Two of these keys line up a dividing head with the 16 mm slot of a milling table. They are supplied loose, and the user screws them under the head.

The head's flat sole has a keyway 16 mm wide and 3 mm deep along its middle. In the keyway's roof are two M5 threads, 34 and 99 mm behind the sole's front edge, for M5 x 12 cap screws. An open slot for a table bolt runs 23 mm in from the same edge, and the key must stay out of it. Nothing may hang below the key.

The cut can push sideways with 1,000 N at the chuck jaws, 79 mm ahead of the front edge. If the table bolts gave no grip, the front key would take 1,000 x (79 + 99) / 65 = 2,740 N. The keys see coolant and chips, and are slid along slots many times. At two a head, that makes 3,000 a year.

The fit across the slot decides how true the head stands. The key is 15.98 mm wide, which leaves 0.02 mm of play in the keyway and as much in the table. Over the 65 mm between the keys that is 0.04 / 65, or 0.035 degrees in slots of exactly 16 mm.

It is 8 mm high: 3 mm sit in the sole and 5 mm in the table slot. The length is 20 mm. The bolt slot starts 11 mm ahead of the front screw, so 1 mm stays free.

A 9.5 mm counterbore, 5.2 mm deep, hides the 5 mm screw head. Beside it 3.2 mm of steel is left on each flank, and 2.8 mm lies under the head. At 2,740 N the flank in the keyway, about 18 x 3 mm, carries 51 MPa.

The block is milled from C45 with 1 mm corner radii. It is hardened, because it slides in the slots, and the flanks are ground afterwards to hold the width.

The model, in build123d:

```python
"""Table key. Lines the head up in a 16 mm table slot.

Drawn upside down: z = 0 is the face that lies on the keyway's roof, and the counterbore opens toward the table.
"""

from build123d import *

SNUG = 0.02
CLEAR = {4: 4.5, 5: 5.5, 6: 6.6, 8: 9, 10: 10.5}  # clearance holes, ISO 273
COUNTERBORE = {4: 7.5, 5: 9.5, 6: 11}
SLOT_W = 16
TABLE_KEY_L, TABLE_KEY_H = 20, 8
BLOCK_SEAT = 2.8
CUT = Mode.SUBTRACT


def rounds(start, *steps, mode=Mode.ADD):
    """Cylinders along z, end to end; each step is (diameter, where it ends)."""
    for d, end in steps:
        with Locations((0, 0, (start + end) / 2)):
            Cylinder(d / 2, abs(end - start), mode=mode)
        start = end


width = SLOT_W - SNUG
length = TABLE_KEY_L
height = TABLE_KEY_H
screw = 5

with BuildPart() as block:
    with BuildSketch():
        RectangleRounded(width, length, 1)
    extrude(amount=height)
    rounds(0, (CLEAR[screw], BLOCK_SEAT), (COUNTERBORE[screw], height), mode=CUT)

result = block.part
```
